Last piece before the robot's tool flange: it holds the flange's bearing in its housing and keeps grease in and spatter out.

Take the bearing's outer face as zero, positive toward the tool. The bearing is 30 × 55 × 10 with crossed rollers, and its outer ring is split, so it must be clamped endways. The housing is 72 mm outside with a 55 mm bore. It ends at 1.7 and has six M3 threads on a 63 mm circle. The turning shaft is 35 mm across up to 9.6, where a 50 mm flange begins. The torch's shock sensor is screwed to that flange, and its base, 70 mm across, turns with it from 10.5 on. The seal to use is 35 × 47 × 7.

The load tries to tilt the bearing with 20 N m. The front must also show the fixed half of a zero mark for a 3 mm key, midway between two screws. Please allow for 1,200 a year.

A split outer ring only works when it is squeezed, so the clamping face must touch before the flange does. The spigot is 2 mm long and the housing stands 1.7 mm above the bearing. That leaves a 0.3 mm gap under the flange, and all the screws' force goes into the ring.

The tilt is easily held: 4 × 20 N m / (6 × 0.063 m) = 212 N on the most loaded M3. Aluminium 6061-T6, turned from tube and painted, is enough.

The piece is 9 mm long, which leaves 0.6 mm to the turning flange. Its spigot fits the housing's 55 mm bore and so centres the 47 mm seal seat on the shaft. A thin lip with a 44 mm bore stops the seal from moving in.

The outside matches the housing's 72 mm. The six screw heads are sunk 3.5 mm, so they stay clear of what turns in front. The zero mark is a groove 3 mm wide and 1.5 deep, open at the rim.

CAD program (FreeCAD, mm):

```python
"""Bearing retainer. Z points toward the tool, and the bearing's outer face, the brief's zero, lies at z = 148."""

import math
import FreeCAD as App
import Part
from FreeCAD import Vector

PLAY = 0.04  # off the diameter of a pilot or a slip fit
MARK = 3  # width of the zero marks, and of the gauge key that is laid into both halves of one
CLEAR = {3: 3.4, 4: 4.5, 5: 5.5, 6: 6.6, 8: 9, 10: 11, 12: 13.5}
SINK = {3: 6.5, 4: 8, 5: 10, 6: 11, 8: 15, 10: 18, 12: 20}  # counterbores for ISO 4762 heads


def polar(radius, angle):
    return radius * math.cos(math.radians(angle)), radius * math.sin(math.radians(angle))


def ring(diameter, count, start=0):
    return tuple(polar(diameter / 2, start + 360 * k / count) for k in range(count))


def screw_cutter(size, grip, spots, joint, top):
    """Clearance holes up from the joint face, with counterbores that leave grip of metal under the heads."""
    cutters = []
    for x, y in spots:
        cutters.append(Part.makeCylinder(CLEAR[size] / 2, top - joint + 2, Vector(x, y, joint - 1)))
        cutters.append(Part.makeCylinder(SINK[size] / 2, top - joint - grip + 1, Vector(x, y, joint + grip)))
    return cutters


def mark_cutter(top, start, edge, depth=1.5):
    """Half of a joint's zero mark: a groove along -Y from a round end at start out over the edge at edge."""
    r, z = MARK / 2, top - depth
    left, right = Vector(-r, -start, z), Vector(r, -start, z)
    end = Part.Arc(left, Vector(0, r - start, z), right).toShape()
    sides = Part.makePolygon([right, Vector(r, -edge - MARK, z), Vector(-r, -edge - MARK, z), left])
    return Part.Face(Part.Wire([end, *sides.Edges])).extrude(Vector(0, 0, depth + 1))


def turned(profile):
    """The solid that a closed (radius, z) profile sweeps about Z."""
    points = [Vector(r, 0, z) for r, z in profile]
    face = Part.Face(Part.makePolygon([*points, points[0]]))
    return face.revolve(Vector(0, 0, 0), Vector(0, 0, 1), 360)


def broken(corners):
    """A profile from (radius, z) corners; a third number is that corner's chamfer."""
    points = []
    for before, (r, z, *edge), after in zip([corners[-1], *corners], corners, [*corners[1:], corners[0]]):
        for other in (before, after) if edge else ():
            step = edge[0] / math.hypot(other[0] - r, other[1] - z)
            points.append((r + (other[0] - r) * step, z + (other[1] - z) * step))
        if not edge:
            points.append((r, z))
    return points


FLANGE_BEARING_OUTER, FLANGE_BEARING_WIDTH = 55, 10  # crossed rollers
CUP_SPLINE = 6.5
CUP_LENGTH = 32.5
CUP_HUB = 4.6
CUP_DEPTH = CUP_LENGTH - CUP_SPLINE - CUP_HUB
OUTPUT_WASHER = 3
TWIST_SEAT = 113.6

FLANGE_BEARING_X = TWIST_SEAT + CUP_DEPTH + OUTPUT_WASHER
TWIST_D, TWIST_END = 72, FLANGE_BEARING_X + FLANGE_BEARING_WIDTH
FLANGE_SEAL, RETAINER_THICK = (35, 47, 7), 9
RETAINER_JOINT = TWIST_END + 2
RETAINER_TOP = TWIST_END + RETAINER_THICK
RETAINER_PROFILE = [
    (22, TWIST_END),
    (FLANGE_BEARING_OUTER / 2 - PLAY / 2, TWIST_END, 0.4),
    (FLANGE_BEARING_OUTER / 2 - PLAY / 2, RETAINER_JOINT),
    (TWIST_D / 2, RETAINER_JOINT, 0.5),
    (TWIST_D / 2, RETAINER_TOP, 0.5),
    (FLANGE_SEAL[1] / 2, RETAINER_TOP, 0.5),
    (FLANGE_SEAL[1] / 2, RETAINER_TOP - FLANGE_SEAL[2] - 0.3),
    (22, RETAINER_TOP - FLANGE_SEAL[2] - 0.3),
]
RETAINER_HOLES = screw_cutter(3, 3.5, ring(63, 6), RETAINER_JOINT, RETAINER_TOP)
RETAINER_MARK = mark_cutter(RETAINER_TOP, TWIST_D / 2 - 4, TWIST_D / 2)  # the twist's zero mark; the tool flange and the shock sensor have its other half

result = turned(broken(RETAINER_PROFILE))
for cutter in [*RETAINER_HOLES, RETAINER_MARK]:
    result = result.cut(cutter)
result = result.removeSplitter()
Part.show(result)
```
